Compound-lever snips use two of these handles, one turned over, so 200,000 are needed a year. Origin: the pivot joining them; x runs to the rear, y outward.

- Pivot: 6 mm pin. The second handle lies 2.1 mm to one side, and both must fit on the pin.
- Blade tail: 7 mm thick, on a 6 mm pin at (29, 12). It has to be held on both sides.
- Wide open, the tail's stop face stands on a line through (25, 20.1), leaning 7.7° rearward.
- Fully shut, the other blade's stop meets the inner edge at (19.4, −2.4), sloping 13.5°.
- A 1.9 mm spring leg lies inside, back to x = 138.
- A rubber grip, 15 to 17 mm thick, is pushed on from behind, from x = 60 to 170. It must not work off.
- Hand load 378 N at x = 129.5; 1.7 kN at the tail, 1.3 kN at the pivot.
- Damp outdoor use.

A channel answers most of this list: it straddles the tail, hides the spring leg and is stiff for its weight. I press it from 2 mm S355, 7.2 mm wide inside at the tail, with a round back. The inside leaves 0.1 mm each side of the tail for paint.

Just ahead of the tail's pin the back stops and only the two cheeks run on, ending in 7.4 mm rounds about the pivot. With 2 mm sheet and a 2.1 mm offset, the cheeks of two identical handles interleave. The back's front edge is cut to the tail's stop line, and the straight inner edge meets the closing stop.

The weakest section is 42 mm ahead of the hand, where 378 N gives 201 MPa against a yield of 355. The rear shank tapers from 13.2 to about 10 mm wide so the grip slides on, and three barbs, 0.8 mm high, keep it there. The 6.2 mm holes are pierced after forming, in line.

The part in CadQuery (millimetres):

```python
"""Handle. The origin is the blades' pivot, 22.5 mm ahead of the handle pivot that the brief measures from."""

import math
import cadquery as cq

PIVOT = (22.5, 0)  # handle pivot
TAIL = (51.5, 12)  # upper tail pivot; the lower one is its mirror image
OPEN = 33  # degrees that the handles open
PUNCHED = 6.2
PLAY = 0.1
STOP_PLAY = 0.08  # room for burr and paint at the stops
BLADE_T = 7
SHOULDER_X = 46.4
SHEET = 2
CHANNEL = BLADE_T + 2 * PLAY
WIDTH = CHANNEL + 2 * SHEET
NOSE = [(15.2, -8.8, 7.4), (15.2, 5.6, 7.4)]
BACK_FROM, BACK_R = 19.5, 4  # height on the shoulder at which the back begins, and the fillet there
FLARE = [(10, 26.6, WIDTH), (78.5, 21.7, WIDTH), (82.5, 21.6, 13.2)]
SHANK = [FLARE[-1], (101, 23.5, 12.7), (119, 25.4, 12.2), (137, 26.4, 11.7), (155, 26.5, 11.2), (173, 27.1, 10.7), (191, 28.8, 10.2)]
RIM_KNEE, RIM_END = (114, 14.9), (187, 24)  # the open edge of the shank
BARB_FROM, BARB_PITCH, BARBS, BARB_L, BARB_H = 20, 14, 3, 5, 0.8  # teeth on that edge lock into grooves in the grip


def rounded(corners):
    """A plate through corners (x, y, radius), reaching WIDTH to each side of z = 0."""
    shape = cq.Workplane("XY").polyline([c[:2] for c in corners]).close().extrude(WIDTH, both=True)
    for x, y, radius in corners:
        if radius:
            shape = shape.edges(cq.selectors.NearestToPointSelector((x, y, 0))).fillet(radius)
    return shape


def along(start, end):
    """The plane at one point whose x axis runs toward another."""
    return cq.Plane(
        origin=(start[0], start[1], 0),
        xDir=(end[0] - start[0], end[1] - start[1], 0),
        normal=(0, 0, 1),
    )


def shift(x, y):
    return cq.Location((x, y, 0))


def turn(angle):
    return cq.Location((0, 0, 0), (0, 0, 1), angle)


def linkage(swing):
    """Where the near blade and the upper handle lie when the handles are open by so many degrees."""
    arm = (turn(swing / 2) * shift(TAIL[0] - PIVOT[0], TAIL[1] - PIVOT[1])).toTuple()[0]
    blade = turn(math.degrees(math.asin(arm[1] / math.hypot(*TAIL)) - math.atan2(TAIL[1], TAIL[0])))
    return blade, blade * shift(*TAIL) * blade.inverse * turn(swing / 2) * shift(-TAIL[0], -TAIL[1])


def arch(rows, inset=0, ruled=False):
    """A round-backed bar through rows (x, y of the back, width), flat-sided down past the centre line."""
    sections = []
    for x, back, width in rows:
        r, y = width / 2 - inset, back - width / 2
        section = (
            cq.Workplane("YZ", origin=(x, 0, 0))
            .moveTo(y, r)
            .threePointArc((y + r, 0), (y, -r))
            .lineTo(-45, -r)
            .lineTo(-45, r)
            .close()
        )
        sections.append(section.val())
    return cq.Workplane(obj=cq.Solid.makeLoft(sections, ruled))


def channel(inset):
    """The handle's form, so far inside its outer face."""
    return arch(FLARE, inset, ruled=True).union(arch(SHANK, inset))


def handle_outline():
    """The back's front edge lies on the tail's shoulder when the snips are wide open."""
    blade, handle = linkage(OPEN)
    low, high = [
        (handle.inverse * blade * shift(SHOULDER_X + STOP_PLAY, y)).toTuple()[0]
        for y in (BACK_FROM, 35)
    ]
    rim = along(RIM_KNEE, RIM_END)
    barbs = [
        rim.toWorldCoords((BARB_FROM + k * BARB_PITCH + u, v, 0))
        for k in reversed(range(BARBS))
        for u, v in ((BARB_L, 0), (BARB_H / 2, -BARB_H), (0, 0))
    ]
    return [
        *NOSE,
        (low[0], low[1], BACK_R),
        (high[0], high[1], 0),
        (RIM_END[0], high[1], 0),
        (*RIM_END, 0),
        *((p.x, p.y, 0) for p in barbs),
        (*RIM_KNEE, 100),
    ]


holes = cq.Workplane("XY").pushPoints([PIVOT, TAIL]).circle(PUNCHED / 2).extrude(WIDTH, both=True)

result = (
    channel(0)
    .cut(channel(SHEET))
    .intersect(rounded(handle_outline()))
    .cut(holes)
)
```
